Our camera head must come off a robot arm complete, by screws reached from the side. This piece stays behind on the arm.

Datum is the arm's tool face, z downward. It has four M6 threads on a 50 mm circle at 45°, a 31.5 mm recess 6 mm deep, and a 6 mm pin on the circle at 0° that stands 5.5 mm out. The head ends in a cup with a 66 mm bore, 17.3 mm deep, whose rim seats on the tool face. Four M4 screws come through its wall at 0, 90, 180 and 270°, 12 mm down, and reach in to a radius of 23.7 mm. A 4 mm pin in the cup's floor, 16 mm off axis at 270°, sets the angle and rises 4 mm.

The load is 10 kg, plus a hand pushing 200 N sideways 311 mm down. Build rate: 50 a year.

The adapter has to centre on the arm and centre the head, so both diameters are turned on one 6061-T6 disc. It is 65.96 mm across and 17 mm high, which leaves 0.3 mm under it in the cup; the rim then seats on the tool face as intended.

A 4 mm pilot, 31.46 mm across, enters the recess. The four M6 heads sink in counterbores 7 mm deep, with 10 mm of metal under them, and the cup hides them.

Four radial M4 threads, 10.5 mm deep, take the head's screws. The hand gives 200 × 0.311 = 62 N·m, and 10 kg with the head held level, 250 mm from the tool face, another 25 N·m. If the cup tilts about its bore's far edge, 66 mm from the opposite screw, that screw sees 1,320 N, about 150 MPa of shear over its stress area.

Two blind reamed holes, one from each face, take the pins, so the head returns to the same angle each time.

The part in FreeCAD (millimetres):

```python
"""Head adapter. It stays on the tool flange, ISO 9409-1-50-4-M6, when the head comes off.
Here the tool face is z = 0 and z points up, so the disc lies at negative z; angles run anticlockwise seen from above."""

import math

import FreeCAD as App
import Part
from FreeCAD import Vector

PITCH = {3: 0.5, 4: 0.7, 5: 0.8, 6: 1, 8: 1.25, 10: 1.5}
CLEAR = {3: 3.4, 4: 4.5, 5: 5.5, 6: 6.6, 8: 9, 10: 11}
LEAD_IN = 0.4  # chamfer at seats and spigots
PLAY = 0.02
KEY_PIN = (4, 10)
DOWEL_FIT = 0.02
TOOL_PCD, TOOL_RECESS, TOOL_PIN = 50, 31.5, 6  # ISO 9409-1-50-4-M6
ADAPTER_D, ADAPTER_H, ADAPTER_BOLT_Z, HEAD_PIN_AT = 66, 17, -10, (0, -16)
COLLAR_SCREW_Z = -12
X, Y, Z = Vector(1, 0, 0), Vector(0, 1, 0), Vector(0, 0, 1)


def ring(r, count, z=0, start=0):
    """Points on a bolt circle."""
    return [polar(r, start + k * 360 / count, z) for k in range(count)]


def polar(r, angle, z=0):
    a = math.radians(angle)
    return Vector(r * math.cos(a), r * math.sin(a), z)


def turned(points):
    """A turned piece from the (r, z) points of its outside, lowest first."""
    pieces = []
    for (r1, z1), (r2, z2) in zip(points, points[1:]):
        if z1 == z2:
            continue
        if r1 == r2:
            pieces.append(Part.makeCylinder(r1, z2 - z1, Vector(0, 0, z1)))
        else:
            pieces.append(Part.makeCone(r1, r2, z2 - z1, Vector(0, 0, z1)))
    return pieces[0].multiFuse(pieces[1:]).removeSplitter()


def tapped(d, depth):
    """Cutter for a blind thread into -z, with the tap drill's run-out and point."""
    core, floor = (d - PITCH[d]) / 2, -depth - 2 * PITCH[d]
    return turned([(0, floor - 0.6 * core), (core, floor), (core, -depth), (d / 2, -depth), (d / 2, 3)])


def dowel_hole(d, depth):
    """Cutter for a blind reamed hole into -z, with the drill's run-out and point."""
    return turned([(0, -depth - 0.5 - 0.3 * d), (d / 2, -depth - 0.5), (d / 2, 1)])


def radial(r, angle, z):
    """A place whose z points away from the axis."""
    return App.Placement(polar(r, angle, z), App.Rotation(Z, angle) * App.Rotation(Y, 90))


def collar_screws(r):
    """Four radial screws hold the whole head on its adapter."""
    return [radial(r, angle, COLLAR_SCREW_Z) for angle in (0, 90, 180, 270)]


r, pilot = ADAPTER_D / 2 - PLAY, TOOL_RECESS / 2 - PLAY
adapter = turned([
    (r - 1, -ADAPTER_H), (r, -ADAPTER_H + 1),
    (r, -LEAD_IN), (r - LEAD_IN, 0),
    (pilot, 0), (pilot, 4 - LEAD_IN), (pilot - LEAD_IN, 4),
])

cutters = []
for at in ring(TOOL_PCD / 2, 4, -ADAPTER_H - 1, 45):
    cutters.append(turned([(5.5, at.z), (5.5, ADAPTER_BOLT_Z), (CLEAR[6] / 2, ADAPTER_BOLT_Z), (CLEAR[6] / 2, 1)])
                   .translated(Vector(at.x, at.y, 0)))

cutters.append(dowel_hole(TOOL_PIN + DOWEL_FIT, 6).translated(Vector(TOOL_PCD / 2, 0, 0)))

head_pin = App.Placement(Vector(*HEAD_PIN_AT, -ADAPTER_H), App.Rotation(X, 180))
cutters.append(dowel_hole(KEY_PIN[0] + DOWEL_FIT, 5).transformed(head_pin.toMatrix()))

for place in collar_screws(r):
    cutters.append(tapped(4, 10.5).transformed(place.toMatrix()))

for cutter in cutters:
    adapter = adapter.cut(cutter)

result = adapter
Part.show(result)
```
